We tension a rubber track with an M20 screw, pitch 2.5 mm. The screw turns in a fixed block and has to push a steel slider forward. You are designing the piece on the slider that the screw acts on.

From the screw's axis, the slider's flat top is 40 mm below; the slider is 50 mm wide with 8 mm corner radii. Guide horns of the track pass 36 mm above. An M20 lock nut, 30 mm across flats, tightens against the piece's rear face. That face should also meet the end wall of the surrounding beam, whose top is 35 mm below the axis, and so end the 80 mm return travel.

The highest thrust is 14.7 kN, along the screw. Expect mud. Yearly need: 400.

The thrust acts 40 mm above the slider, so this is a short cantilever with 588 N m at its foot. A 40 mm wide plate 20 mm thick sees 221 MPa there. At 16 mm it would be 345 MPa, practically at S355's yield, so 20 mm it is.

The same thickness gives the M20 thread eight full turns, so the screw works directly in the plate and needs no separate nut to carry the thrust. I laser-cut the outline, bevel the foot's rear edge, then drill and tap the hole and weld the foot to the slider.

The flat rear face takes the lock nut, and its lowest 5 mm, which are weld ground flush, reach below the beam's top and meet its end wall, which makes the stop without another piece. The top ends 20 mm above the axis, 16 mm below the horns, with 12 mm corner radii.

At the foot's rear edge, the stop and the weld could get in each other's way. The thrust pulls hardest on the weld along that edge, but on a square edge a fillet of 5 mm throat would stand 7 mm out behind the face and end the return travel about 6 mm early. So this edge has an 8 mm x 45° bevel, which is filled with weld and ground flush with the rear face. With a fillet of 5 mm throat along the front, the joint then sees about 180 MPa.

The part in OpenSCAD (millimetres):

```openscad
// Push lug.

$fn = 96;

BEAM_H = 80;
BEAM_Z = 255;
BEAM_TOP = BEAM_Z + BEAM_H / 2;
THICK_PLATE = 20;
SLIDER_H = 70;
SCREW_D = 20;
SCREW_Z = BEAM_TOP + 35;  // room for the head of an open spanner
PUSH_LUG_W = 40;
FOOT_BEVEL = 8;  // filled with weld and ground flush with the rear face, which meets the beam's end

LUG_TOP = 20;
CORNER_R = 12;
eps = 0.01;

foot = BEAM_Z + SLIDER_H / 2 - SCREW_Z;

module outline() {
    hull() {
        translate([-PUSH_LUG_W / 2, foot])
            square([PUSH_LUG_W, LUG_TOP - CORNER_R - foot]);
        for (side = [-1, 1])
            translate([side * (PUSH_LUG_W / 2 - CORNER_R), LUG_TOP - CORNER_R])
                circle(r = CORNER_R);
    }
}

// the foot's rear edge
module foot_bevel() {
    rotate([90, 0, 90])
        linear_extrude(height = PUSH_LUG_W + 2 * eps, center = true)
            polygon([
                [foot - eps, -eps],
                [foot + FOOT_BEVEL + eps, -eps],
                [foot - eps, FOOT_BEVEL + eps]
            ]);
}

module lug() {
    difference() {
        linear_extrude(height = THICK_PLATE)
            difference() {
                outline();
                circle(d = SCREW_D);
            }
        foot_bevel();
    }
}

lug();
```
